A worm in a dividing head sits in an iron sleeve that the operator turns to engage or release it. A small hand lever then locks the sleeve, and this part passes the lever's pressure to it. Distances run inward from the flat face where the lever screws in.

- Frame: M6 thread to a depth of 12 mm, with a 5 mm core hole running on to the sleeve. The part is dropped in from the face.
- Sleeve: 38 mm in diameter, its surface 15 mm below the face. It must still slide freely in its bore after years of locking.
- Lever: M6 thread 12 mm long under a wider hub. The hub must not reach the face before the sleeve is tight.
- Load: 40 N m on the spindle puts 40 / 0.05625 = 711 N on the worm wheel's teeth. Tooth pressure then turns the sleeve with 711 × tan 20° × 0.0035 = 0.9 N m; shaft friction adds to this.
- Oil and some coolant; 600 a year.

If the lever's tip turned directly on the sleeve, it could raise burrs, and the sleeve would then bind in its bore. A separate pad keeps the turning tip off the sleeve. I make it of brass, which is softer than the iron, so the pad takes the marks. Its flat end also beds itself to the 38 mm round.

It is a plain slug turned from bar, 4.9 mm in diameter, so it drops through the 5 mm core of the thread. Both ends have a 0.3 mm chamfer.

The length follows from the lever. With 15 mm to the sleeve and 12 mm of lever thread, a pad of 3 mm would let the hub touch the face just as the pad met the sleeve. At 5 mm the hub stands 2 mm clear when the lever bites, which leaves travel for tightening and wear, and 10 mm of thread is still engaged.

The model, in build123d:

```python
"""Lock pad."""

from build123d import *

LOCK_PAD = (4.9, 5)


def outline(*corners):
    """A polygon; a third number at a corner is a chamfer, or, if negative, a radius."""
    with BuildSketch() as shape:
        Polygon(*[c[:2] for c in corners], align=None)
        for x, y, size in [c for c in corners if len(c) == 3]:
            corner = shape.vertices().sort_by_distance((x, y, 0))[0]
            chamfer(corner, size) if size > 0 else fillet(corner, -size)
    return shape.face()


def section(*corners):
    """The half section of a turned piece, from corners (diameter, z)."""
    return outline(*[(d / 2, *rest) for d, *rest in corners]).rotate(Axis.X, 90)


def slug(d, length):
    return section((0, 0), (d, 0, 0.3), (d, length, 0.3), (0, length))


with BuildPart() as pad:
    revolve(slug(*LOCK_PAD), Axis.Z)

result = pad.part
```
